- Turns the spool of a ratchet strap when the handle is lifted, latches the handle, and is pulled back by two gloved fingers.
- Datum: spool axis and mid-plane; distances run outward along the pawl's slide, heights from its upper face.
- Handle arms: 33.5 to 36.5 mm off the mid-plane, with slots 3.6 mm high, from 22.2 to 61.3 mm. Pull needed: 9 mm.
- Wheels: 29.25 to 33.25 mm off it, tip radius 27.1, radial working faces.
- Frame walls: 26 to 29 mm off it. Their edges, up to radius 30, latch and stop the pawl's tips.
- Strap roll between the walls: 50 mm wide, radius up to 29 mm.
- A torsion spring of 1.4 mm wire hooks into the pawl near 47 mm, and round a 10 mm pin at 62 mm, 13 mm below.
- Grip: 185 mm out, 28 mm below.
- 500 N at the grip gives 94 Nm on the wheels.
- 100,000 a year; rain and grit.

One 3 mm C45 stamping can be both pawl and finger loop, which saves a joint. It is hardened to about 38 HRC and plated.

The tips reach in to 22.5 mm, 4.6 mm deep in the teeth. Each pushes with 94 / 2 / 0.0243 = 1.9 kN on 3.6 x 4 mm, about 130 MPa. Pulled back 9 mm they stand at 31.5 mm, clear of the 30 mm rim. The prongs are 53.6 mm apart, so they overlap the walls but leave the strap free. The ears run out to 40.5 mm, through the arms' slots.

Four dimples run 0.3 mm inside the arms and keep the plate centred. A 16 x 4.4 mm slot takes the spring's end.

Behind the plate, two 7 mm wide legs dip by 17°, toward the line of the handle. The bar that joins them is bent up by 65° to give the fingers an edge to pull on. The window between the legs is 50 mm wide, enough for two gloved fingers.

The part in FreeCAD (millimetres):

```python
"""Drive pawl."""

import FreeCAD as App
import Part
from FreeCAD import Vector

T, BEND_R = 3, 4.5  # strip of frame, arms and drive pawl, and its inside bend radius
PLAY = 0.3  # each side of a pawl in its slot, and of the spool in its holes
CORNER_R = 1.5
WALL_IN = 26  # 52 between the walls, for 50 mm webbing
HOLD_GAP_X = WALL_IN + PLAY  # the prongs stay clear of the wound strap, with all their side play
DIMPLE_H = 1.5
DIMPLE_R = 0.5
DIMPLE_GAP = 0.3
DRIVE_EAR_X = 40.5
DRIVE_TIP = 22.5
DRIVE_REAR = 52
DRIVE_GAP_X = HOLD_GAP_X + 0.5  # wider by the handle's side play
DRIVE_GAP_Y, DRIVE_DIMPLE_D, DRIVE_DIMPLE_Y = 35, 4, (30.5, 45)
EYE_Y, EYE_L, EYE_W = 47, 16, 4.4
LOOP_X, WINDOW_X, WINDOW_R, SILL = 32, 25, 6, T + 0.2  # the window starts clear of the bend
LEG_Y, LEG_DIP, LEG_L, LOOP_R, LOOP_BEND, FINGER_L, FINGER_W, FINGER_R = DRIVE_REAR + 2, 17, 39, 9, 65, 11, 7.5, 7
ARM_IN = 33.5

DRIVE_DIMPLES = [(side * (ARM_IN - DIMPLE_GAP - DRIVE_DIMPLE_D / 2), y) for side in (-1, 1) for y in DRIVE_DIMPLE_Y]


def flat_strip(corners):
    """A flat piece of the strip, with its top at z = 0."""
    points = [Vector(x, y, 0) for x, y in corners]
    return Part.Face(Part.makePolygon(points + points[:1])).extrude(Vector(0, 0, -T))


def round_corners(blank, radius, *rows):
    """Round the upright edges that stand at the given y values."""
    edges = [
        e
        for e in blank.Edges
        if e.BoundBox.ZLength > T / 2 and any(abs(e.CenterOfMass.y - y) < 1e-4 for y in rows)
    ]
    return blank.makeFillet(radius, edges)


def pawl_plate(blank, thick, dimples, d):
    """A plate under z = 0, with the half-sheared dimples that keep it centred."""
    studs = [Part.makeCylinder(d / 2, DIMPLE_H, Vector(x, y, 0)) for x, y in dimples]
    pockets = [Part.makeCylinder(d / 2, DIMPLE_H, Vector(x, y, -thick)) for x, y in dimples]
    plate = blank.multiFuse(studs).cut(pockets)
    rims = [e for e in plate.Edges if e.CenterOfMass.z > DIMPLE_H - 1e-4]
    return plate.makeFillet(DIMPLE_R, rims)


def drive_eye():
    x, r = (EYE_L - EYE_W) / 2, EYE_W / 2
    low, high = EYE_Y - r, EYE_Y + r
    outline = Part.Wire([
        Part.LineSegment(Vector(-x, low, 0), Vector(x, low, 0)).toShape(),
        Part.Arc(Vector(x, low, 0), Vector(x + r, EYE_Y, 0), Vector(x, high, 0)).toShape(),
        Part.LineSegment(Vector(x, high, 0), Vector(-x, high, 0)).toShape(),
        Part.Arc(Vector(-x, high, 0), Vector(-x - r, EYE_Y, 0), Vector(-x, low, 0)).toShape(),
    ])
    return Part.Face(outline).extrude(Vector(0, 0, -T))


def drive_blank():
    corners = [
        (DRIVE_GAP_X, DRIVE_GAP_Y),
        (DRIVE_GAP_X, DRIVE_TIP),
        (DRIVE_EAR_X, DRIVE_TIP),
        (DRIVE_EAR_X, DRIVE_REAR),
        (LOOP_X, DRIVE_REAR),
        (LOOP_X, LEG_Y),
    ]
    mirrored = [(-x, y) for x, y in reversed(corners)]
    blank = round_corners(flat_strip(corners + mirrored), T, DRIVE_GAP_Y)
    blank = round_corners(blank, CORNER_R, DRIVE_TIP, DRIVE_REAR)
    return blank.cut(drive_eye())


def legs_blank():
    blank = flat_strip([
        (-LOOP_X, 0),
        (LOOP_X, 0),
        (LOOP_X, LEG_L),
        (WINDOW_X, LEG_L),
        (WINDOW_X, SILL),
        (-WINDOW_X, SILL),
        (-WINDOW_X, LEG_L),
        (-LOOP_X, LEG_L),
    ])
    return round_corners(blank, WINDOW_R, SILL)


def finger_blank():
    blank = flat_strip([
        (WINDOW_X, 0),
        (LOOP_X, 0),
        (LOOP_X, FINGER_L),
        (-LOOP_X, FINGER_L),
        (-LOOP_X, 0),
        (-WINDOW_X, 0),
        (-WINDOW_X, FINGER_L - FINGER_W),
        (WINDOW_X, FINGER_L - FINGER_W),
    ])
    blank = round_corners(blank, T, FINGER_L - FINGER_W)
    return round_corners(blank, FINGER_R, FINGER_L)


def shift(y, z):
    return App.Placement(Vector(0, y, z), App.Rotation())


def turn_x(angle):
    """A turn about the x axis."""
    return App.Placement(Vector(0, 0, 0), App.Rotation(Vector(1, 0, 0), angle))


def placed(shape, frame):
    shape.Placement = frame
    return shape


def strip_bend(x1, x2, z, axis, angle):
    """A section of the strip, with its underside at z, turned about the axis."""
    section = Part.makePolygon([
        Vector(x1, 0, z),
        Vector(x2, 0, z),
        Vector(x2, 0, z + T),
        Vector(x1, 0, z + T),
        Vector(x1, 0, z),
    ])
    return Part.Face(section).revolve(Vector(0, 0, 0), axis, angle)


dip = shift(LEG_Y, -T - BEND_R)
legs = dip * turn_x(-LEG_DIP) * shift(0, T + BEND_R)
rise = legs * shift(LEG_L, LOOP_R)
finger = rise * turn_x(LOOP_BEND) * shift(0, -LOOP_R)

# the bends turn a section of the strip about the x axis of their frame
dip_bend = placed(strip_bend(-LOOP_X, LOOP_X, BEND_R, Vector(-1, 0, 0), LEG_DIP), dip)
rise_bends = [
    placed(strip_bend(x1, x2, -LOOP_R - T, Vector(1, 0, 0), LOOP_BEND), rise)
    for x1, x2 in ((-LOOP_X, -WINDOW_X), (WINDOW_X, LOOP_X))
]

result = (
    pawl_plate(drive_blank(), T, DRIVE_DIMPLES, DRIVE_DIMPLE_D)
    .multiFuse([dip_bend, placed(legs_blank(), legs), *rise_bends, placed(finger_blank(), finger)])
    .removeSplitter()
)
Part.show(result)
```
